The electronics on a walking robot's back need a removable cover, which also carries the emergency stop. Heights count down from the mid-thickness of the chest's top deck, depths forward from its rear edge.

- The deck is 6.35 mm thick. Its rear edge has M3 threads at the middle and 50 mm to each side.
- An upright back plate ends 198 mm down. Its bottom edge has M3 threads at the same three places, 58.5 mm forward.
- The stop button has a 16 mm neck and a 30 mm head. It sits on the middle line, 79 mm down, and is pressed with 40 N.
- A snap-in switch with a 19 x 12.7 mm body sits 18 mm down and 32 mm left, seen from behind.
- Warm air must get out, and cables up to 10 mm thick enter from both sides.
- Dry indoor use; 20 a year.

Two edges at right angles have to be joined, and the sides must stay open, so one L-shaped sheet does the job. It is laser-cut with all its openings and bent once. I use 1.9 mm 5052, which takes the inside radius of 1.9 mm.

The rear wall is 136 mm wide and screws to the deck. The floor reaches in under the back plate to its three threads. The screw holes are 3.6 mm, to allow for the bend's spread.

Fourteen slots of 42 x 6 mm let the air through. They start 16 mm from the middle line, just clear of the button's head.

The weakest section runs through the button's hole and two slots, where 36 mm of metal is left. Pressing with 40 N bends it with 40 × 79 × 120 / 199 = 1.9 N m. Over 36 × 1.9² / 6 = 21.7 mm³ that is 88 MPa, about half the yield strength.

CAD program (build123d, mm):

```python
"""Back cover. Its rear wall lies on the deck's edge with z = 0, and its floor reaches in under the back plate.
Seen from behind, x runs right from the middle line, and y runs up from 30.175 below the deck's mid-thickness."""

from collections import namedtuple
from build123d import *

T2 = 1.9
T6 = 6.35
CLEAR = {2: 2.2, 3: 3.4, 4: 4.5, 5: 5.5, 6: 6.6}
Servo = namedtuple("Servo", "name frame head side length corner bolt row stations barrel thread flange circle bearing screw pin pin_circle seat disc "
                            "case_end wall_at room board cover socket motor stages rated peak speed")
Rollers = namedtuple("Rollers", "bore track outside width")
Socket = namedtuple("Socket", "width height length hood out pin")
LARGE = Servo(name="large", frame="large", head="large", side=54, length=126, corner=3, bolt=22.5, row=18, stations=(34, 46, 58, 70, 82, 94, 112),
              barrel=52, thread=48, flange=44, circle=36, bearing=Rollers(25, 32.7, 41, 8), screw=6, pin=4, pin_circle=17, seat=46, disc=2.9,
              case_end=28, wall_at=40, room=46, board=47, cover=9.5, socket=Socket(15, 6.9, 11, 9, 9.5, 2.2), motor=(30, 64), stages=(8.5, 59), rated=44.7, peak=75, speed=199)
HALF = LARGE.side / 2
Y = Vector(0, 1, 0)
ABOVE, BELOW = (Align.CENTER, Align.CENTER, Align.MIN), (Align.CENTER, Align.CENTER, Align.MAX)
CENTRE = [(0, 0)]


def grid(xs, ys):
    return [(x, y) for x in xs for y in ys]


def both(*sizes):
    return [sign * size for size in sizes for sign in (-1, 1)]


def bent(corners, t):
    """The section of a sheet whose middle runs through corners; the inside radius is one thickness."""
    with BuildSketch() as sketch:
        with BuildLine():
            FilletPolyline(*corners, radius=1.5 * t)
        trace(line_width=t)
    return sketch.sketch


def disc(d, z0, z1, points=CENTRE, mode=Mode.ADD):
    with Locations(*[(x, y, min(z0, z1)) for x, y in points]):
        Cylinder(d / 2, abs(z1 - z0), align=ABOVE, mode=mode)


def bore(d, z0, z1, points=CENTRE):
    disc(d, z0, z1, points, Mode.SUBTRACT)


def drill(points, out, d, depth):
    """Holes into a face whose normal is out."""
    with Locations(*[Plane(p, z_dir=out) for p in points]):
        Cylinder(d / 2, depth, align=BELOW, mode=Mode.SUBTRACT)


STANDOFF = 30
BACK_Y = HALF + T6 + STANDOFF
BACK_END = -168
COVER_HALF = 68
DECK_END = 125
COVER_ROW = (-50, 0, 50)
SWITCH_AT, SWITCH_BODY = (32, 12), (19, 12.7, 11)
STOP_Z = -48.5
STOP_D = 16

reach = DECK_END - BACK_Y
with BuildPart() as cover:
    extrude(Plane.YZ * bent([(HALF + T6 + 1.5, T2 / 2), (BACK_END - T2 / 2, T2 / 2), (BACK_END - T2 / 2, -reach - 2)], T2), COVER_HALF, both=True)
    with BuildSketch():  # vents
        with Locations(*grid(both(37), range(-130, 0, 20))):
            SlotOverall(42, 6)
        with Locations((-SWITCH_AT[0], SWITCH_AT[1])):
            Rectangle(SWITCH_BODY[0] + 0.3, SWITCH_BODY[1] + 0.3)
    extrude(amount=T2, mode=Mode.SUBTRACT)
    bore(STOP_D + 0.2, 0, T2, [(0, STOP_Z)])
    bore(CLEAR[3] + 0.2, 0, T2, grid(COVER_ROW, [HALF + T6 / 2]))
    drill([(x, BACK_END - T2, T6 / 2 - reach) for x in COVER_ROW], -Y, CLEAR[3] + 0.2, T2)

result = cover.part
```
